Job: carry the acid from the circulation pump to the heater in a wafer etch bench, at 12 litres a minute. One bath runs sulphuric acid and peroxide at up to 150 °C, the other buffered hydrofluoric acid at 25 °C; we want one part for both. A blocked loop reaches 0.2 MPa.

Both units hang on an upright board, with their ports facing down in one plane 70 mm in front of it. Take the mouth of the pump's port as datum. The heater's mouth is 560 mm to the left and 30 mm higher. Each takes 19.05 mm tube, 15 mm deep, under a flare nut.

Between them, other lines come down in the same plane and turn to the rear; their lowest edge is 20 mm below the datum. A spill tray's rim is 110 mm below it. A flow sensor 80 mm long clips on a level, straight stretch, centred 380 mm left of the pump. Quantity: 24 a year.

Since both ports face down and other lines cross between them, the pipe takes the shape of a wide U that passes underneath. PFA is the material: it resists both acids, also at 150 °C. One bent tube needs no fittings beyond the two flare nuts.

The level run lies 70 mm below the pump's mouth. That leaves about 40 mm to the lines above and 30 mm to the tray's rim. The bends have a radius of 40 mm, so 30 mm of straight tube remains under the pump's nut and 60 mm under the heater's. Between the bends 480 mm is straight, and the flow sensor sits on it clear of both.

The tube is 19.05 mm outside with a bore of 15.85 mm. At 12 litres a minute the acid moves at 0.0002 / 0.000197 = 1.0 m/s. The 1.6 mm wall sees 0.2 × 15.85 / (2 × 1.6) = 1.0 MPa when the loop is blocked. How the joints hold at 150 °C is to be tested.

The gaps above are those of the cold pipe. From 20 to 150 °C the 560 mm between the ports grows by 560 × 130 × 0.00015 = 11 mm. The ports stay where they are, so the legs bend outward and the level run bows down. How far it sags when hot, full and with the flow sensor on it, is to be tested too.

The part in CadQuery (millimetres):

```python
"""Pump pipe. x runs to the right, y to the rear, z up; the mouth of the pump's port, the brief's datum, lies at (-40, 315, 370)."""

import cadquery as cq

PIPE_D = 19.05
PIPE_BORE = 15.85
PIPE_R = 40
SOCKET = 15
BOARD_Y = 385
PIPE_OUT = 70
PIPE_Y = BOARD_Y - PIPE_OUT
PUMP_AT = (-40, 480)
HEATER_AT = (-600, 660)
MOUTH = {"Pump": 110, "Heater": 260, "Filter": 180, "Gas heater": 140, "Doser": 85, "Valve": 50, "Tee": 45, "Union": 30}  # from a unit's middle
PUMP_LOOP_Z = 300


def port(unit, at):
    """Where a pipe ends in a unit on the board."""
    return (at[0], at[1] - (MOUTH[unit] - SOCKET))


pump = port("Pump", PUMP_AT)
heater = port("Heater", HEATER_AT)

path = (
    cq.Workplane("XZ", origin=(0, PIPE_Y, 0))
    .moveTo(*pump)
    .lineTo(pump[0], PUMP_LOOP_Z + PIPE_R)
    .tangentArcPoint((pump[0] - PIPE_R, PUMP_LOOP_Z), relative=False)
    .lineTo(heater[0] + PIPE_R, PUMP_LOOP_Z)
    .tangentArcPoint((heater[0], PUMP_LOOP_Z + PIPE_R), relative=False)
    .lineTo(*heater)
)

result = (
    cq.Workplane("XY", origin=(pump[0], PIPE_Y, pump[1]))
    .circle(PIPE_D / 2)
    .circle(PIPE_BORE / 2)
    .sweep(path)
)
```
